Inside a patrol robot's hull this part carries the power electronics above the battery, and must lift straight out with them when the lid and the tray above it, which carries the computer, network switch and router, are off. Positions are forward and sideways from the hull's datum point. It rests on M5 fixings at -368 mm (104 mm to each side), and at -79.5 and 397 mm (90 mm to each side). Bars along the hull leave 239.9 mm of width on the way up, and rails from 55 to 402 mm forward leave only 215.9 mm. At the front a bar begins at 410 mm, and a sensor 56 mm wide on the centre line reaches back to 404 mm. The battery's plug, 20 x 52 mm, comes up at -23 mm, and motor leads at about -54 and 340 mm. The units weigh some 3.2 kg, stand on M4 screws, and include a 150 W resistor that needs a heat sink; a circuit board has M3 standoffs. Thirty a year, in a dry space.

The deck is one flat plate of 5052, 4.76 mm thick. The longest span is 476 mm and carries about 30 N with the plate's own weight; it sags some 0.3 mm. The thickness also gives M4 screws more than six turns, so every unit screws straight into the plate without nuts beneath. The bare aluminium spreads the resistor's heat.

Its outline follows the way out. The rear part is 232 mm wide, and from 40 mm forward it narrows to 208 mm, which leaves about 4 mm on each side of bars and rails. The front edge stops at 407 mm, with a notch back to 399 mm that passes the sensor.

Two windows of 60 x 130 mm, centred at -36 and 350 mm, let the battery's plug and the motor leads through. With the rear one the battery can be unplugged before the deck is lifted.

Outline, windows and support holes are laser-cut, and the threads drilled and tapped afterwards.

CAD program (FreeCAD, mm):

```python
"""Deck."""

import FreeCAD as App
import Part
from FreeCAD import Vector

PLATE = 4.76
CLEAR = {3: 3.4, 4: 4.5, 5: 5.5, 6: 6.6, 8: 9, 10: 11}
CROSS_X = -79.5
CROSS_BAR_X = 397
DECK_X = (-380, CROSS_BAR_X + 10)
DECK_Y = 116
DECK_STEP = 40
DECK_NOSE = 104
DECK_NOTCH = (399, 36)  # it clears the inertial sensor on the way out
DECK_SCREWS = [(x, y) for x in (CROSS_X, CROSS_BAR_X) for y in (-90, 90)]
DECK_POSTS = [(-368, y) for y in (-104, 104)]
WINDOW = (60, 130)
WINDOW_R = 8
DECK_WINDOWS = [(-36, 0), (350, 0)]
UNITS = {
    "controller": ([(-140, 0), (262, 0)], (85, 110, 28), [(x, y) for x in (-32, 32) for y in (-62, 62)]),
    "contactor": ([(-310, 62), (-230, 62)], (40, 40, 58), [(0, -27), (0, 27)]),
    "fuse": ([(-140, 96)], (70, 26, 24), [(-42, 0), (42, 0)]),
    "branch fuses": ([(-270, 62)], (26, 70, 24), [(0, -42), (0, 42)]),
    "minus bar": ([(-140, -96)], (70, 26, 18), [(-42, 0), (42, 0)]),
    "converter 24": ([(-318, -45)], (70, 84, 32), [(0, -49), (0, 49)]),
    "converter 12": ([(-234, -45)], (70, 84, 32), [(0, -49), (0, 49)]),
    "precharge": ([(-197, 50)], (20, 50, 24), [(0, -32), (0, 32)]),
    "charge diode": ([(-355, 55)], (26, 44, 16), [(0, -29), (0, 29)]),
    "relay": ([(110, 78)], (100, 44, 70), [(-57, 0), (57, 0)]),
    "backup": ([(115, 27)], (110, 40, 64), [(-62, 0), (62, 0)]),
    "release relay": ([(18, 0), (200, 0)], (28, 60, 44), [(0, -37), (0, 37)]),
    "brake resistor": ([(250, 87)], (100, 30, 24), [(-61, 0), (61, 0)]),  # the deck is its heat sink
    "lid plugs": ([(108, 0)], (70, 20, 30), [(-42, 0), (42, 0)]),
    "switch": ([(108, -58)], (70, 90, 28), [(-42, 0), (42, 0)]),
    "router": ([(108, 58)], (70, 90, 32), [(-42, 0), (42, 0)]),
    "computer": ([(240, 0)], (150, 190, 45), [(x, y) for x in (-55, 55) for y in (-102, 102)]),
}
ON_TRAY = ("lid plugs", "switch", "router", "computer")
BOARD_AT = (110, -40)
BOARD_HOLES = (100, 66)


def corners_of(length, width):
    return [(x * length / 2, y * width / 2) for x in (-1, 1) for y in (-1, 1)]


def cut_holes(holes):
    """The cylinders of round holes: x, y, diameter."""
    return [Part.makeCylinder(d / 2, PLATE + 2, Vector(x, y, -1)) for x, y, d in holes]


def unit_screws(on_tray):
    return [(x + u, y + v) for name, (places, _, holes) in UNITS.items() if (name in ON_TRAY) == on_tray for x, y in places for u, v in holes]


BOARD_SCREWS = [(BOARD_AT[0] + x, BOARD_AT[1] + y) for x, y in corners_of(*BOARD_HOLES)]


def round_corners(solid, radius):
    """Fillet the upright edges."""
    return solid.makeFillet(radius, [e for e in solid.Edges if e.BoundBox.ZLength > PLATE / 2])


def deck_plate():
    edge = [DECK_NOTCH, (DECK_X[1], DECK_NOTCH[1] + 12), (DECK_X[1], DECK_NOSE), (DECK_STEP, DECK_NOSE), (DECK_STEP, DECK_Y), (DECK_X[0], DECK_Y)]
    points = [Vector(x, y, 0) for x, y in edge + [(x, -y) for x, y in reversed(edge)]]
    outline = Part.Face(Part.makePolygon(points + points[:1]))
    return round_corners(outline.extrude(Vector(0, 0, PLATE)), 5)


def window(x, y):
    length, width = WINDOW
    box = Part.makeBox(length, width, PLATE + 2, Vector(x - length / 2, y - width / 2, -1))
    return round_corners(box, WINDOW_R)


cutters = cut_holes([(x, y, CLEAR[5]) for x, y in DECK_SCREWS + DECK_POSTS])
cutters += [window(x, y) for x, y in DECK_WINDOWS]
cutters += cut_holes([(x, y, 4) for x, y in unit_screws(False)])
cutters += cut_holes([(x, y, 3) for x, y in BOARD_SCREWS])

result = deck_plate().cut(cutters)
Part.show(result)
```
